- Half of a ring that turns with a robot's column and holds adjustable cams. The cams press the plungers of a fixed limit switch.
- Datum: the vertical axis, and the height of the middle plunger. The plungers stand at −24, 0 and +24 mm.
- Cams: a foot 7.8 wide between radii 446.6 and 450, a neck 5.4 wide, then a body 13 wide from radius 452.3 outward. They must slide to any angle and be clamped there by a set screw.
- Column: lugs with seats at radius 438 and radial M5 threads at heights ±12, at 2.5, 30, 60, 90, 120, 150 and 177.5° from the joint of the halves.
- Free height between the parts above and below: −40 to +40.
- Water jets, dust, 10 to 55 °C.
- 800 a year.

The cams need the same undercut groove over half a circle, which would be slow to mill. An extruded section has it from the die, so I extrude 6063-T6, roll it to a half ring, drill and anodise it.

The section is 72 high and 14 thick, from radius 438 to 452. Three grooves at the plungers' heights open 6 wide between 2 mm lips and widen to 8.6 behind them. That gives a cam's foot 0.4 mm a side and its neck 0.3. The set screw draws the foot against the lips.

Two plain grooves at ±12 mark the screw rows. Cams on neighbouring tracks leave 24 − 13 = 11 mm between them, and an M5 button head is 9.5 across, so a cam passes every screw. Fourteen 5.5 mm holes match the lugs. All grooves are 6 deep, which leaves 8 mm of metal behind them. The half spans 179.6°, so a gap of about 3 mm stays at each joint.

CAD program (build123d, mm):

```python
"""Cam rail. The middle plunger's height is z = 272; the half starts at the x axis, 0.2 degrees past the middle of the joint."""

import math
from dataclasses import dataclass, replace
from build123d import *

WORLD = Location()
Z = Vector(0, 0, 1)
LEAD = 0.8  # lead-in of bores and spigots
PITCH = {3: 0.5, 4: 0.7, 5: 0.8, 6: 1, 8: 1.25, 10: 1.5, 12: 1.75, 16: 2, 20: 2.5, 24: 3}
CLEAR = {3: 3.4, 4: 4.5, 5: 5.5, 6: 6.6, 8: 9, 10: 11, 12: 13.5, 16: 17.5, 20: 22}
CORE = {3: 2.5, 4: 3.3, 5: 4.2, 6: 5, 8: 6.8, 10: 8.5, 12: 10.2, 16: 14, 20: 17.5, 24: 21}


def frame(at, way, across=None):
    """The place whose z axis runs from at along way."""
    return Plane(Vector(at), x_dir=across, z_dir=way).location


def spot(place, x=0, y=0, z=0):
    return (place * Pos(x, y, z)).position


def heading(place, way=Z):
    return (place * Pos(way)).position - place.position


def polar(r, angle):
    return r * math.cos(math.radians(angle)), r * math.sin(math.radians(angle))


def outline(points, plane=Plane.XZ):
    """A sketch through corners (u, v) or rounded corners (u, v, radius)."""
    corners, stations, edges = [Vector(*p[:2]) for p in points], [], []
    for k, p in enumerate(points):
        here = corners[k]
        back, on = (corners[k - 1] - here).normalized(), (corners[(k + 1) % len(points)] - here).normalized()
        if len(p) == 2:
            stations.append((here, None, here))
            continue
        half = math.radians(back.get_angle(on)) / 2
        reach = p[2] / math.tan(half)
        stations.append((here + back * reach, here + (back + on).normalized() * (p[2] / math.sin(half) - p[2]), here + on * reach))
    for (start, middle, end), (following, _, _) in zip(stations, stations[1:] + stations[:1]):
        if middle is not None:
            edges.append(Edge.make_three_point_arc(start, middle, end))
        if (following - end).length > 1e-4:
            edges.append(Edge.make_line(end, following))
    return plane * Face(Wire(edges))


def oblong(u0, u1, v0, v1, r, plane=Plane.XY):
    return outline([(u, v, r) if r else (u, v) for u, v in ((u0, v0), (u1, v0), (u1, v1), (u0, v1))], plane)


def at_z(z):
    return Plane.XY.offset(z)


def slab(sketch, way):
    return Solid.extrude(sketch, way)


def spun(points, place=WORLD):
    """A body of revolution through (r, z) about the z axis of place."""
    return Solid.revolve(outline(points), 360, Axis.Z).moved(place)


@dataclass(frozen=True)
class Cut:
    """One machined feature, from its mouth at along way.

    kind: drill, ream, bore (flat-bottomed, to size), tap, spot (flat-bottomed), face (a plane to bear on), back (a face reached through its bore) or seat (a recess that fits, with a lead-in).
    A face or seat is round, or long x wide between the centres of its corners; the blank stands band deep inside its wall.
    """
    kind: str
    at: Vector
    way: Vector
    d: float
    depth: float
    band: float = 0
    long: float = 0
    wide: float = 0
    across: Vector = None
    lead: bool = True

    def seen_from(self, place):
        back = place.inverse()
        return replace(self, at=spot(back, *self.at), way=heading(back, self.way), across=heading(back, self.across) if self.across is not None else None)

    def solid(self):
        place, r, deep = frame(self.at, self.way, self.across), self.d / 2, self.depth
        if self.long or self.wide:
            return slab(oblong(-r - self.long / 2, r + self.long / 2, -r - self.wide / 2, r + self.wide / 2, r, at_z(-1)), Z * (deep + 1)).moved(place)
        if self.kind == "tap":
            pilot = deep + 2.5 * PITCH[self.d]
            return spun([(0, -1), (r, -1), (r, deep), (CORE[self.d] / 2, deep), (CORE[self.d] / 2, pilot), (0, pilot)], place)
        if self.kind == "seat" and self.lead:
            return spun([(0, -1), (r + LEAD + 1, -1), (r, LEAD), (r, deep), (0, deep)], place)
        return spun([(0, -1), (r, -1), (r, deep), (0, deep)], place)


def cutters(cuts):
    return [c.solid() for c in cuts]


RAIL_R = 452
RAIL_T = 14
RAIL_Z = 236
RAIL_H = 72
RAIL_GROOVES, GROOVE_W, GROOVE_DEEP, GROOVE_PITCH = 5, 6, 6, 12
GROOVE_LIP, UNDERCUT_W = 2, 8.6  # of the three grooves that take cams; the screws lie in the other two
RAIL_HOLES, RAIL_ARC = (2.5, 30, 60, 90, 120, 150, 177.5), 179.6


def radial(r, z, angles, lean=0):
    return [Vector(*polar(r, a), z) for a in angles], [-Vector(*polar(math.cos(math.radians(lean)), a), math.sin(math.radians(lean))) for a in angles]


RAIL_ROWS = [RAIL_Z + RAIL_H / 2 + k * GROOVE_PITCH for k in (-1, 1)]


def rail_section():
    """Across the cam rail: outward from its middle, and up."""
    face = []
    for k in range(RAIL_GROOVES):
        flank = [(0, GROOVE_W), *([(GROOVE_DEEP, GROOVE_W)] if k % 2 else [(GROOVE_LIP, GROOVE_W), (GROOVE_LIP, UNDERCUT_W), (GROOVE_DEEP, UNDERCUT_W)])]
        face += [(RAIL_T / 2 - deep, (k - (RAIL_GROOVES - 1) / 2) * GROOVE_PITCH + side * wide / 2) for side in (-1, 1) for deep, wide in flank[::-side]]
    return [(-RAIL_T / 2, -RAIL_H / 2), (RAIL_T / 2, -RAIL_H / 2), *face, (RAIL_T / 2, RAIL_H / 2), (-RAIL_T / 2, RAIL_H / 2)]


def rail_cuts():
    return [Cut("drill", p, w, CLEAR[5], RAIL_T + 1) for z in RAIL_ROWS for p, w in zip(*radial(RAIL_R, z, [a - (180 - RAIL_ARC) / 2 for a in RAIL_HOLES]))]


with BuildPart() as rail:
    revolve(outline([(RAIL_R - RAIL_T / 2 + u, RAIL_Z + RAIL_H / 2 + v) for u, v in rail_section()]), Axis.Z, RAIL_ARC)
    add(cutters(rail_cuts()), mode=Mode.SUBTRACT)

result = rail.part
```
